Above and ahead of the driver, something has to keep the two sides of the roll cage apart and carry the satellite antenna. That is this part, 12 a year.

Take its own middle as the datum. It runs straight across to two cage tubes, 45 mm in diameter, whose axes it meets 217.3 mm to each side. Those tubes aren't square to it: for every 275 mm forward they run 52 mm outward and 60 mm down. The antenna, about half a kilogram, is held at the middle by a clamp 25 mm wide with a 32 mm bore.

If the vehicle rolls onto a stump, allow 3 kN across the middle. It lives outdoors and gets brushed by branches.

The clamp's bore settles the outside diameter at 32 mm. The wall is free, and the stump decides it: 3 kN at the middle of a 434.5 mm span gives 326 N m. A 2 mm wall has a section modulus of 1,330 mm3, so the stress is 245 MPa. S355 tube stands that; S235 would not.

Round tube is sawn to 424.5 mm, which stops 5 mm short of each cage tube's axis. Each end is then notched with a 45 mm cylinder, set to the cage tube's actual direction. The end fits round the cage tube all the way, so the weld bridges no gap.

The part has no other holes. The antenna's clamp grips the plain tube, and nothing weakens the middle, where the bending is greatest. It is coated after welding.

CAD program (CadQuery, mm):

```python
"""Front upper cross tube."""

import cadquery as cq

THIN_WALL, NOTCH_STOCK = 2, 5  # of small tubes; a notched tube stops so far short of the other's axis
CAGE_D = 45
CROSS_D = 32
CAGE_BENDS = [(280, 326, 1460), (168, 612, 1655), (180, 900, 1540), (232, 1175, 1480)]
CAGE_CROSS_ZS = dict(rear_low=1127, rear_high=1494.5, front_low=1045, front_high=1497)
name = "front_high"

a, b = [cq.Vector(*p) for p in CAGE_BENDS[2:]]
point = a + (b - a) * ((CAGE_CROSS_ZS[name] - a.z) / (b.z - a.z))
way = (b - a).normalized()

tube = (
    cq.Workplane("YZ")
    .circle(CROSS_D / 2)
    .circle(CROSS_D / 2 - THIN_WALL)
    .extrude(point.x - NOTCH_STOCK, both=True)
)
rod = (
    cq.Workplane(cq.Plane(origin=cq.Vector(point.x, 0, 0) - way * 60, normal=way))
    .circle(CAGE_D / 2)
    .extrude(120)
)

result = tube.cut(rod).cut(rod.mirror("YZ"))
```
